In a small underwater vehicle this part carries the upright lift motor, whose 28 mm round foot has four M3 threads, one pair 19 mm apart fore and aft and one pair 16 mm apart across, all centred on the motor's axis, with a bearing in the middle that must be oiled from below. It hangs on an upright acrylic bulkhead, 3 mm thick, whose mid-plane lies 5 mm aft of that axis and which has an open-topped slot 34 mm wide, with its floor level with the part's underside. The propeller above pushes or pulls with up to 17 N along the axis and its jet should meet as little as possible beyond the motor itself; 30 are needed a year, for fresh water.

The load is small and the jet must pass, so the shelf should hide behind the motor. I laser cut it from 3 mm cast acrylic, which cements to the bulkhead with solvent. Laser-cut edges craze under solvent, so shelf and bulkhead are first annealed for two hours at 80 °C and cooled slowly.

- The pad is a 30 mm disc, only 1 mm larger than the motor's foot all round.
- A 42 mm crossbar has a 3.4 mm notch in each end. The 33.6 mm neck between them drops into the 34 mm slot, and the ears stand on both faces of the bulkhead. With 0.4 mm of play the shelf can still tip by 7°, and its weight lies ahead of the bulkhead, so it is held against a square until the cement sets.
- Cast 3 mm sheet may measure anything from 2.3 to 3.7 mm. The bulkhead's sheet is measured before it is cut, and used only up to 3.3 mm, or it won't enter the notches.
- Bending at the bulkhead's face is 17 N × 3.5 mm / 50 mm³ = 1.2 MPa, so 3 mm is ample.
- Four 3.4 mm holes take the M3 screws, and a 6 mm hole in the middle lets oil reach the bearing.

The part in CadQuery (millimetres):

```python
"""Motor shelf. Carries the vertical motor, and hides behind it from the propeller's jet."""

import cadquery as cq

SIDES = (1, -1)  # port, starboard
SHEET = 3
PLAY = 0.4  # of a tab in its slot: covers the cut and sheet up to 3.3 mm thick
M3_HOLE = 3.4
BULKHEAD_Y = 81.5
PAD_D = 30
SHELF_NECK = 34
LIFT_Y = 78
MOTOR_HOLES = [(9.5, 0), (-9.5, 0), (0, 8), (0, -8)]

notch_y = BULKHEAD_Y + SHEET / 2 - LIFT_Y
neck = (
    cq.Workplane("XY")
    .center(0, notch_y)
    .rect(SHELF_NECK + 8, 3 * SHEET + PLAY)
    .extrude(SHEET)
    .edges("|Z")
    .fillet(1)
)
shelf = (
    cq.Workplane("XY")
    .circle(PAD_D / 2)
    .extrude(SHEET)
    .union(neck)
    .faces(">Z")
    .workplane(origin=(0, 0, 0))
    .pushPoints([(s * (SHELF_NECK / 2 + 4 - PLAY / 2), notch_y) for s in SIDES])
    .rect(8, SHEET + PLAY)
    .cutThruAll()
    .pushPoints([(0, 0)])
    .hole(2 * 3)
    .pushPoints([(y, x) for x, y in MOTOR_HOLES])
    .hole(M3_HOLE)
)

result = shelf
```
